What carries the robot's head on its neck, and hides the gap below, is this part. Datum is the neck's flat top. The neck is a 46 mm post with two M4 threads in its top, 24 mm apart across the body. The head is a thin shell with a round 42 mm disc at each temple. The discs' inner faces are 80 mm apart, on a cross axis 34 mm above the datum, and each has screw holes 10 mm above and below that axis.

The torso's cover ends 38 mm below the datum, with a 69 mm hole round the neck that shouldn't be seen. The head is lowered on last and must come off for repairs.

It weighs about half a kilo and is shaken at 2.5 g. The part is in full view and outdoors. One per robot, 30 a year.

The part combines an upright cuff with a barrel lying across it, for a load of roughly 12 N. At 30 a year that suits nylon powder printing: PA12, no mould, then gloss black paint.

The barrel is 40 mm across and 79 mm long, which leaves 0.5 mm at each end between the temple discs. At 80 mm it would have no play, and printed nylon strays by about 0.3 mm even before paint, so the head could bind on its way down or off. With both parts 0.3 mm out, 1 mm less 0.6 mm still leaves 0.4 mm for the paint. Once the head is down, the side screws draw the discs in. Two 2.9 mm tapping screws per side go into 2.3 mm pilot holes, 11.5 mm deep.

The cuff's bore is 46.5 mm, so it slides over the neck with its wall still 2.75 mm thick. At the bottom it flares to 82 mm, 1 mm above the torso cover, and hides the 69 mm hole.

Two M4 screws hold the base down. Their wells run up through the barrel, so they are reached from above before the head goes on. At 12 mm from the middle they stay clear of the side screws.

CAD program (CadQuery, mm):

```python
"""Head base. A cuff over the neck and the barrel between the temples.

The neck's axis is Z and its flat top, the datum, lies at z = 676; y runs across the body.
"""

import cadquery as cq

CLEARANCE = 4.5
COUNTERBORE = 8

NECK_D = 46
NECK_TOP = 676
NECK_RING = (68, 639, 652)
TEMPLE_Z = 710
TEMPLE_R = 21
TEMPLE_Y = (40, 58)
TEMPLE_PLAY = 0.5  # at each end of the barrel, so that the head slides on; the side screws take it up
TEMPLE_SCREWS = [(0, z) for z in (-10, 10)]
HEAD_BOLTS = [(0, y) for y in (-12, 12)]
HEAD_GRIP = 8

across, z0, z1 = NECK_RING

# (diameter, z)
steps = [
    (NECK_D + 0.5, z0),
    (across + 14, z0),
    (across + 13, z0 + 1.5),
    (across + 5, z0 + 6),
    (across, z1),
    (NECK_D + 6, z1 + 4),
    (NECK_D + 6, NECK_TOP + 8),
    (30, TEMPLE_Z),
    (0, TEMPLE_Z),
    (0, NECK_TOP),
    (NECK_D + 0.5, NECK_TOP),
]
cuff = (
    cq.Workplane("XZ")
    .polyline([(d / 2, z) for d, z in steps])
    .close()
    .revolve(360, (0, 0, 0), (0, 1, 0))
)

barrel = (
    cq.Workplane("XZ", origin=(0, 0, TEMPLE_Z))
    .circle(TEMPLE_R - 1)
    .extrude(TEMPLE_Y[0] - TEMPLE_PLAY, both=True)
)

# Clearance holes, counterbored where the wall is thicker than the grip.
top = TEMPLE_Z + TEMPLE_R
part = (
    cuff.union(barrel)
    .copyWorkplane(cq.Workplane("XY", origin=(0, 0, top)))
    .pushPoints(HEAD_BOLTS)
    .cboreHole(CLEARANCE, COUNTERBORE, top - NECK_TOP - HEAD_GRIP)
)

temple_holes = (
    cq.Workplane("XZ", origin=(0, TEMPLE_Y[0], TEMPLE_Z))
    .pushPoints(TEMPLE_SCREWS)
    .circle(2.3 / 2)
    .extrude(12)
)

result = part.cut(temple_holes).cut(temple_holes.mirror("XZ"))
```
